Each rotor of a toy aircraft is driven by a small brushed motor through one pair of spur gears. This is the motor's gear; with six a machine, we need 300,000 a year.

The motor gives 4 mN m at 29,500 rpm, and the rotor should turn at about 4,800. The shaft is 1.5 mm over the crests of a straight knurl, and it gets hot.

The other gear is acetal, with 68 teeth of module 0.4, a 20° pressure angle and a profile shift of −0.3. The centres are 15.8 mm apart, and its teeth are already thinned by 0.09 mm for backlash; the pair should have about 0.13.

Along the shaft, measured from its free end: the mating teeth lie from 0.5 to 3.3 mm, and the motor's bush begins at 5.7. The gear is pushed on from the free end after the motor is in place, and must not slip.

The speeds ask for about 6.1:1, and the centre distance settles it: 2 x 15.8 / 0.4 = 79 teeth in all, so 11 here and 6.18:1. With so few teeth the roots would be undercut. A shift of +0.3 removes most of that and balances the mating gear's −0.3, so the centres stay at 15.8.

The tooth force is 4 mN m / 2.2 mm = 1.8 N. Over 2.8 mm of shared face, with a form factor of 0.3, that is about 5 MPa. Moulded nylon carries this, stands the warm shaft and runs well on acetal.

The face is 3.8 mm wide and overlaps the mating teeth by 0.5 mm at each end, so small errors in pressing on don't matter. The teeth are thinned by 0.04 mm for the rest of the backlash.

The bore is 1.41 mm, 0.09 under the knurl's crests, which bite in and carry the torque. A countersink at the motor's end leads the shaft in.

The part in FreeCAD (millimetres):

```python
"""Pinion. The shaft's free end is at z = 24.8, and the motor lies above it."""

import math
import FreeCAD as App
import Part
from FreeCAD import Vector

LEAD_IN = 0.3
MODULE, PRESSURE_ANGLE = 0.4, 20
PINION_TEETH = 11
SHIFT = 0.3
ADDENDUM, DEDENDUM = 0.95, 1.35  # in modules: the teeth run from 0.16 closer to 0.18 wider than drawn
PINION_THINNING = 0.04
PINION_Z, PINION_FACE = 24.8, 3.8
KNURL_BITE = 0.09  # the bore's diameter lies so far under that of the knurl's crests
MOTOR_SHAFT = 1.5
SINK_ANGLE = 82


def polar(radius, angle, z):
    """The point at that radius and angle, at height z."""
    a = math.radians(angle)
    return Vector(radius * math.cos(a), radius * math.sin(a), z)


def gear_plan(teeth, shift, thinning, z):
    """Involute teeth, the first one on +x."""
    alpha, pitch = math.radians(PRESSURE_ANGLE), MODULE * teeth / 2
    base, tip, root = pitch * math.cos(alpha), pitch + MODULE * (ADDENDUM + shift), pitch - MODULE * (DEDENDUM - shift)
    thick = MODULE * (math.pi / 2 + 2 * shift * math.tan(alpha)) - thinning

    def half(r):
        roll = math.acos(min(base / r, 1))
        return math.degrees(thick / (2 * pitch) + math.tan(alpha) - alpha - math.tan(roll) + roll)

    low = max(base, root)
    radii = low, (low + tip) / 2, tip
    edges = []
    for k in range(teeth):
        at, step = 360 * k / teeth, 360 / teeth
        right = [polar(r, at - half(r), z) for r in radii]
        left = [polar(r, at + half(r), z) for r in reversed(radii)]
        root_right = polar(root, at - half(low), z)
        root_left = polar(root, at + half(low), z)
        if low > root:
            edges.append(Part.makeLine(root_right, right[0]))
        edges.append(Part.Arc(*right).toShape())
        edges.append(Part.makeLine(right[-1], left[0]))
        edges.append(Part.Arc(*left).toShape())
        if low > root:
            edges.append(Part.makeLine(left[-1], root_left))
        edges.append(Part.makeLine(root_left, polar(root, at + step - half(low), z)))
    return Part.Face(Part.Wire(edges))


pinion = gear_plan(PINION_TEETH, SHIFT, PINION_THINNING, PINION_Z).extrude(Vector(0, 0, PINION_FACE))

bore = Part.makeCylinder((MOTOR_SHAFT - KNURL_BITE) / 2, PINION_FACE + 2, Vector(0, 0, PINION_Z - 1))
sink_radius = MOTOR_SHAFT / 2 + LEAD_IN
sink_depth = sink_radius / math.tan(math.radians(SINK_ANGLE / 2))
sink = Part.makeCone(0, sink_radius, sink_depth, Vector(0, 0, PINION_Z + PINION_FACE - sink_depth))
pinion = pinion.cut(bore).cut(sink)

result = pinion
Part.show(result)
```
